In a wafer pod, a spring-loaded retainer pushes the cassette forward with about 9 N, and this piece on the pod's floor has to take that push. It meets the front of the cassette's crossbar, which is 12.7 mm wide, runs left to right and is centred on y = 0; the meeting face lies at y = -6.5 mm. The cassette comes down from above, perhaps a few millimetres out of place, and must be led in. A 1 g jolt of the 1.9 kg cassette adds 19 N. The body sits round y = -28 mm, between side rails that leave it 120 mm. Static must drain through it into the floor, a sealed 3.5 mm plate. Round each screw hole the plate's top has a recess, 6.8 mm wide and 1.1 mm deep, with an O-ring of 1.5 mm cord that this piece must cover and squeeze. 5,000 a year.

Leading in and taking the push are done by the same two stops, 52 mm apart. Each is a 3 mm upright web that slopes down from the body toward the crossbar and ends in an upright face 4 mm high at y = -6.5 mm. A cassette that lands too far forward slides down the slopes into place. The full 28 N on two faces of 3 x 4 mm is only 1.2 MPa.

The body is an 86 x 16 x 14 mm bar, injection moulded in conductive PC and cored from below to 2.2 mm walls. Low ears carry its length to 112 mm, and it has a raised front face and a small rib on top. Two blind bosses, 52 mm apart, take 2.9 mm tapping screws from under the floor. Their lower ends, 7.25 mm wide, cover the recesses and press the O-rings down to 1.1 mm.

CAD program (build123d, mm):

```python
"""Short guide, standing on the floor at z = 0. The origin is the middle of the body, at y = -28 mm in the pod."""

from math import radians, tan
from build123d import *

DRAFT, FINE_DRAFT = 1, 0.6
RIB = 2
BAR_W = 12.7
BAR_PLAY = 0.3
SLOT_Y = (BAR_W + BAR_PLAY) / 2
SHORT_GUIDE_Y, SHORT_GUIDE, SHORT_SCREW_PITCH = -28, (86, 16, 14), 52
GUIDE_WALL, GUIDE_CHAMFER = 2.2, 2
SHORT_FACE = (68, 6)
CREST = (76, 4)
FOOT_H = 4
EAR_X = 56
EAR_W = 12
STOP_X, STOP_T = 26, 3
SMALL_PILOT = 2.55
CUT = Mode.SUBTRACT


def drafted(sketch, start, end, draft=DRAFT, mode=Mode.ADD):
    """Extrudes a sketch from height start to height end, up or down, narrowing as it goes."""
    solids = [Solid.extrude_taper(face, (0, 0, abs(end - start)), draft) for face in sketch.faces()]
    add([Pos(0, 0, start) * (s if end > start else s.mirror(Plane.XY)) for s in solids], mode=mode)


def block(length, width, start, end, radius=0, draft=DRAFT, mode=Mode.ADD):
    """A drafted pad, rib or pocket."""
    with BuildSketch(mode=Mode.PRIVATE) as plan:
        RectangleRounded(length, width, radius) if radius else Rectangle(length, width)
    drafted(plan.sketch, start, end, draft, mode)


def boss(d, start, end, draft=DRAFT, mode=Mode.ADD):
    """A drafted boss or recess."""
    height, plane = abs(end - start), Plane((0, 0, start), z_dir=(0, 0, end - start))
    add(Solid.make_cone(d / 2, d / 2 - height * tan(radians(draft)), height, plane), mode=mode)


def chamfered(length, width, height, radius, edge):
    """A bar with rounded corners and a chamfered top that leads the cassette in."""
    with BuildPart(mode=Mode.PRIVATE) as bar:
        block(length, width, 0, height, radius)
        chamfer(bar.edges().group_by(Axis.Z)[-1], edge)
    return bar.part


def guide_bar(length, width, height, face_length, proud, screw_pitch):
    """A bar with a raised face, hollow from below round two screw bosses."""
    top, face_width = height - GUIDE_WALL, proud + 6
    add(chamfered(length, width, height, 5, GUIDE_CHAMFER))
    with Locations((0, (face_width - width) / 2 - proud)):
        add(chamfered(face_length, face_width, height - 1, 2, 0.8))
        block(face_length - 2 * GUIDE_WALL, face_width - 2 * GUIDE_WALL, 0, top - 1, mode=CUT)
    block(length - 2 * GUIDE_WALL, width - 2 * GUIDE_WALL, 0, top, 2.8, mode=CUT)
    with GridLocations(screw_pitch, 0, 2, 1):
        boss(7.5, top, 0, FINE_DRAFT)
        with Locations((0, -proud / 2)):
            block(RIB, width + proud - GUIDE_WALL, top, 1)
        boss(SMALL_PILOT, 0, top, FINE_DRAFT, CUT)


_, width, height = SHORT_GUIDE
reach = -SHORT_GUIDE_Y - SLOT_Y
with BuildPart() as guide:
    with GridLocations(2 * STOP_X, 0, 2, 1), Locations((0, reach / 2)):  # two sloping stops lead the crossbar in and take the retainer's push
        block(STOP_T, reach, 0, height - GUIDE_CHAMFER)
    with BuildSketch(Plane.YZ):
        Polygon((reach, FOOT_H), (reach, height), (width / 2, height), align=None)
    extrude(amount=EAR_X, both=True, mode=CUT)
    add(chamfered(2 * EAR_X, EAR_W, FOOT_H, 4, 1))
    guide_bar(*SHORT_GUIDE, *SHORT_FACE, SHORT_SCREW_PITCH)
    block(*CREST, height, height + 1, 1, draft=20)

result = guide.part
```
